- Keeps an aluminium cover from shorting the 12 V circuits on the back of a circuit board.
- Datum: x from the card's tail, y from its top edge.
- It lies on the cover's inner face, x 2.3 to 264.7 and y 2.3 to 98.4.
- Two rows of dimples rise from that face, centred at y 12.2 and 93.2, each 8.74 mm across at its foot.
- Power pins stand out of the board at x 11 to 17.5, y 21.5 to 36.5.
- A steel plate at x 112.5 to 187.5, y 16.2 to 89.2 comes within 0.5 mm of the cover.
- V-0 material; up to about 60 °C.
- 100,000 a year.

Polycarbonate film of V-0 grade insulates 12 V easily at any thickness that can be handled. 0.175 mm is stiff enough to lay flat and still leaves 0.32 mm to the steel plate.

The shape is a plain rectangle, 259 × 71.3 mm, that fits between the two rows of dimples with 0.5 mm to spare. Running it under the dimples would need ten holes and careful placing. This way it has no holes, a simple steel-rule die cuts it, and it can go on either way round. Corners are rounded to 2 mm so that they do not lift.

It covers the power pins and nearly all of the steel plate's area. The plate overhangs it by 0.9 mm along each long edge, and the strips outside the dimple rows stay bare. Insulation there rests on the air gap alone.

CAD program (FreeCAD, mm):

```python
"""Back film."""

import FreeCAD as App
import Part
from FreeCAD import Vector

LENGTH = 267
DUCT_Y = 52.7  # midway between the two rows of dimples
BOARD_Z = 2.67
SCREW_SPAN = 81
FILM_T, BACK_T, DIMPLE_D = 0.175, 0.8, 5
DIMPLE_H = BOARD_Z - BACK_T

clear = SCREW_SPAN / 2 - DIMPLE_D / 2 - DIMPLE_H - 0.5

film = Part.makeBox(LENGTH - 8, 2 * clear, FILM_T, Vector(4, DUCT_Y - clear, 0))
upright = [
    e for e in film.Edges
    if abs(e.Vertexes[0].Z - e.Vertexes[1].Z) > FILM_T / 2
]
result = film.makeFillet(2, upright)

Part.show(result)
```
